A waterproof robot fish is charged through its eyes. Each eye is an electrical contact, soldered by its flat end to a circuit board and then cast into clear polyurethane.

Measured from the board's face:
- The resin's outer skin lies at 3.3 mm. The contact must reach the skin or stand slightly proud, so that a charging clip can touch it.
- It carries 40 mA at 5 V, in air only.
- Water stands 0.3 m deep outside and must not creep along the contact to the board.
- The clip's push and pull must not loosen it in the resin.
- The visible end should look like a fish's eye, 2 to 2.6 mm across.
- Its outer end also locates the board in the casting mould.
- 20 a year.

Soldering, good contact and a round eye all suit free-cutting brass, C360, turned and parted from bar in one chucking.

The contact is 3.45 mm long, so it stands about 0.15 mm proud of the skin, and a 0.15 mm chamfer takes off the rim. The visible end is 2.3 mm in diameter.

A smooth pin would give water a short, straight path and rely on adhesion alone. I cut three grooves, 0.6 mm wide and down to 2 mm diameter, between four ribs of 2.6 mm. The resin fills them, locks the contact against pull and lengthens the path to the board. The ribs stop 2.8 mm from the board, half a millimetre under the skin at the eye's middle, so only the plain end comes through it. The last rib shows through the clear resin as a rim 2.6 mm across, the most that the eye may measure. The first rib also gives the solder joint its full 2.6 mm foot.

The model, in FreeCAD:

```python
"""Eye contact."""

import FreeCAD as App
import Part
from FreeCAD import Vector

EYE_LENGTH, EYE_D, EYE_RIB_D, EYE_ROOT_D = 3.45, 2.3, 2.6, 2
EYE_RIB, EYE_GROOVE, EYE_GROOVES, EYE_CHAMFER = 0.25, 0.6, 3, 0.15
EYE_RIBBED = EYE_RIB + EYE_GROOVES * (EYE_RIB + EYE_GROOVE)

eye = Part.makeCylinder(EYE_D / 2, EYE_LENGTH)
eye = eye.fuse(Part.makeCylinder(EYE_RIB_D / 2, EYE_RIBBED)).removeSplitter()
for k in range(EYE_GROOVES):
    base = Vector(0, 0, EYE_RIB + k * (EYE_RIB + EYE_GROOVE))
    groove = Part.makeCylinder(EYE_RIB_D, EYE_GROOVE, base)
    groove = groove.cut(Part.makeCylinder(EYE_ROOT_D / 2, EYE_GROOVE, base))
    eye = eye.cut(groove)
eye = eye.removeSplitter().Solids[0]

top_edges = [e for e in eye.Edges if e.BoundBox.ZMin > EYE_LENGTH - 0.01]
eye = eye.makeChamfer(EYE_CHAMFER, top_edges)

result = eye
Part.show(result)
```
